Stray light warms the column below a laser head's optics, and a plate between two 76 mm square spacers has to carry about 20 W of it away with water at 5 bar. From the beam's axis, four M4 screws pass at (±24, ±24), 3 mm dowels at (±32, 24) locate both spacers and should stay in this plate when the joint is opened, and the spacers' O-rings press on both faces between 52 and 56 mm diameter. A 41 mm ring moves up and down inside, up to 3 mm off centre in x and in y at once; the hoses' M5 elbows, 8 mm across flats, go on the left and right edges, no water joint may open into the beam's room, the plate may be 10 mm thick, and 300 a year are needed.

The moving ring sets the bore: 20.5 + 3√2 = 24.7 mm, so a radius of 25 mm clears it.

Water runs in one straight gallery along the front, 31 mm from the axis. It is drilled 4.2 mm wide from both edges to meet in the middle, with an M5 thread at each end. No cross-drilling or plug is needed, and 3.9 mm of metal separates it from the bore.

Cooling one edge only is a compromise. Each half picks up 10 W evenly along about 99 mm; even at the narrowest section, 13 x 9 mm, the far side runs only 10 × 0.099/(2 × 167 × 0.000117) = 25 K above the water, which is acceptable.

At 9 mm thick with 0.5 mm chamfers, the edge offers the elbows an 8 mm flat. Both faces stay plain for the O-rings. The dowel holes are reamed 0.015 mm under size, so the plate keeps its dowels. It is milled from 6061, which conducts well.

The model, in CadQuery:

```python
"""Cooling plate."""

import cadquery as cq

APERTURE = 50
SIDE = 76  # depth as the width
HALF = SIDE / 2
CORNER = 1.5
EDGE = 0.5
DOWEL_GRIP = 0.015  # a dowel is pressed into one piece
CLEARANCE = {3: 3.4, 4: 4.5, 5: 5.5, 6: 6.6}
COOLING_T = 9
COOLING_Y = -31
PORT_D, PORT_DRILL, PORT_DEPTH = 5, 4.2, 5.2  # M5: major diameter, tapping drill, depth of thread


def four(a, b):
    return [(a, b), (-a, b), (-a, -b), (a, -b)]


def pair(a, b):
    return [(-a, b), (a, b)]


SPACER_BOLTS, SPACER_DOWELS = four(24, 24), pair(32, 24)

dowel = 3 - DOWEL_GRIP

# A plate on z = 0 with round corners and chamfered edges
plate = (
    cq.Workplane("XY")
    .box(SIDE, SIDE, COOLING_T, centered=(True, True, False))
    .edges("|Z").fillet(CORNER)
    .faces("<Z or >Z").edges().chamfer(EDGE)
)

# Aperture, screws, and dowels with their lead-in
plate = (
    plate.faces(">Z").workplane(origin=(0, 0, COOLING_T))
    .hole(APERTURE)
    .pushPoints(SPACER_BOLTS).hole(CLEARANCE[4])
    .pushPoints(SPACER_DOWELS).cskHole(dowel, dowel + 0.6, 90)
)

# Cooling gallery from side to side, with a port at each end
gallery = (
    cq.Workplane("YZ", origin=(-HALF, COOLING_Y, COOLING_T / 2))
    .circle(PORT_DRILL / 2).extrude(SIDE)
)
port = (
    cq.Workplane("YZ", origin=(-HALF, COOLING_Y, COOLING_T / 2))
    .circle(PORT_D / 2).extrude(PORT_DEPTH)
)

result = plate.cut(gallery).cut(port).cut(port.mirror("YZ"))
```
